- Joins the arms of two parallel steering cranks on a small amphibious boat, so that both skis turn together.
- Datum: midway between the pivots. Pivots at x ±22.
- At each pivot an M3 screw comes down through a tie rod's ball, then this part, then a 4.95 mm bush that turns in the crank's arm. The ball's seat is 5.4 mm across, and its centre lies 4.5 mm above this part.
- The nut clamps ball, part and bush solid.
- Force along the part: 43 N either way.
- Room: the cranks' hubs stand 15 mm behind the line of pivots, pivot nuts 10 mm ahead of it.
- Spray and grit; 10 a year.

The force is small. Across a screw hole the section is (10 − 3.2) × 2 = 13.6 mm², so 43 N makes only 3 MPa of straight pull. But the tie rod pulls at the ball's centre, 5.5 mm above the strip's middle, and so bends it too: 43 × 5.5 = 237 N mm on 6.8 × 2² / 6 = 4.5 mm³ makes up to 52 MPa. The sum, 55 MPa, is under a quarter of the 240 MPa that aluminium 6061-T6 bears before it yields, so the strip is cut from that alloy and not from soft sheet. What counts is the clamped stack: a plastic strip would creep under the nuts and let the bushes work loose. Aluminium does not, and it needs no paint in fresh water.

The link is a flat strip, 2 mm thick and 10 mm wide, with round ends and two 3.2 mm holes 44 mm apart. The width covers the bush and the ball's seat all round, and leaves 5 mm to the nuts in front. Both holes are cut in one laser pass, so their spacing follows the cranks'. Tumbling takes off the burrs.

The part in build123d (millimetres):

```python
"""Centre link. The tie rods' screws clamp a bush under each end: the pivots in the bellcranks' arms."""

from math import atan2, degrees, dist
from build123d import *

ADD = Mode.ADD
CUT = Mode.SUBTRACT
Z = Vector(0, 0, 1)
SIDES = {"right": 1, "left": -1}
HANDS = tuple(SIDES.values())
M3_PIVOT = 3.2
CRANK_X = 22
CRANK_R = 5
CENTRE_LINK_T = 2


def raise_sketch(sketch, plane, start, end, mode=ADD):
    """Extrudes a sketch between two heights above a plane."""
    extrude(plane.offset(start) * sketch, end - start, dir=plane.z_dir, mode=mode)


def rounds(places, way, d, length, mode=ADD):
    """Bosses or holes that start at the places and run along way."""
    with Locations(*(Plane(p, z_dir=way) for p in places)):
        Cylinder(d / 2, length, align=(Align.CENTER, Align.CENTER, Align.MIN), mode=mode)


def lever(a, b, width, plane, start, end, mode=ADD):
    """A bar with round ends from a to b."""
    with BuildSketch() as sketch:
        with Locations(((a[0] + b[0]) / 2, (a[1] + b[1]) / 2)):
            SlotCenterToCenter(dist(a, b), width, rotation=degrees(atan2(b[1] - a[1], b[0] - a[0])))
    raise_sketch(sketch.sketch, plane, start, end, mode)


with BuildPart() as part:
    lever((-CRANK_X, 0), (CRANK_X, 0), 2 * CRANK_R, Plane.XY, 0, CENTRE_LINK_T)
    rounds([(s * CRANK_X, 0, 0) for s in HANDS], Z, M3_PIVOT, CENTRE_LINK_T, CUT)

result = part.part
```
